The nose of a robotic mower rests on one swivelling wheel. The fork joins that wheel to its upright stem.

Datum: the stem's axis at ground level; x forward, z up, in mm.

- Wheel: 84 diameter, 60 wide, on an 8 mm axle at x -30, z 42. The spacers on its bearings measure 61.6 over their outer faces.
- Stem: 12 mm diameter, fixed to the fork. Its head, 18 across, lies under the fork from z 87 to 90.
- A washer of 37 mm diameter rests on the fork at z 93.
- The fork turns all the way round and must stay within 72 of the stem's axis, the circle that the wheel sweeps.
- Load: 200 N upward at the wheel, when the whole mower comes down on its nose.
- Wet grass, soil and stones; scratches must not rust.
- One per mower, 20,000 a year.

Stones will scratch the fork, so a coating would not last; it is stainless 304 throughout. At 20,000 a year it is blanked, pierced and bent from one strip, then tumbled to break its edges.

It is a channel with both legs down. Inside it measures 62 mm, which leaves 0.4 mm in all beside the spacers. The legs lean back to put the axle 30 mm behind the stem, and the web stays 7 mm or more from the wheel.

The web decides the thickness. Each leg brings 100 N at 32.5 mm from the stem. Across the stem's hole, 34 - 12.1 = 21.9 mm of web remains, and at 3 mm thick the bending stress is 3,250 / 32.9 = 99 MPa. The axle's 30 mm offset twists the web as well, which uses part of the margin. At 2 mm the bending stress alone would be about 220 MPa, near the yield point.

The stem's hole is 12.1 mm and the axle's holes are 8.2 mm. The bends have an inside radius of 3 mm, equal to the sheet.

The model, in CadQuery:

```python
"""Caster fork."""

import cadquery as cq

PIN_D = 8
TRAIL = 30
CASTER_R = 42
CASTER_W = 60
FORK_Z = 90
FORK_T = 3
STEM_D = 12

FORK_W = CASTER_W + 2 * FORK_T + 2
FORK_SIDE = [(-18, FORK_Z + 10), (-18, FORK_Z - 8), (-TRAIL - 17, CASTER_R - 11), (-TRAIL + 8, CASTER_R - 11), (16, FORK_Z - 8), (16, FORK_Z + 10)]


def channel(width, t, top, side):
    """Sheet bent to a channel along X, flanges down, with the side outline (x, z); inside radius t."""
    outer = (
        cq.Workplane("XY")
        .box(200, width, top, centered=(True, True, False))
        .edges("|X and >Z")
        .fillet(2 * t)
    )
    inner = (
        cq.Workplane("XY")
        .box(200, width - 2 * t, top - t, centered=(True, True, False))
        .edges("|X and >Z")
        .fillet(t)
    )
    profile = (
        cq.Workplane("XZ")
        .polyline(side)
        .close()
        .extrude(width, both=True)
        .edges("|Y and <Z")
        .fillet(9)
    )
    return outer.cut(inner).intersect(profile)


stem_hole = cq.Workplane("XY").circle(STEM_D / 2 + 0.05).extrude(FORK_Z + 10)
pin_hole = (
    cq.Workplane("XZ")
    .center(-TRAIL, CASTER_R)
    .circle(PIN_D / 2 + 0.1)
    .extrude(FORK_W, both=True)
)

result = channel(FORK_W, FORK_T, FORK_Z + FORK_T, FORK_SIDE).cut(stem_hole).cut(pin_hole)
```
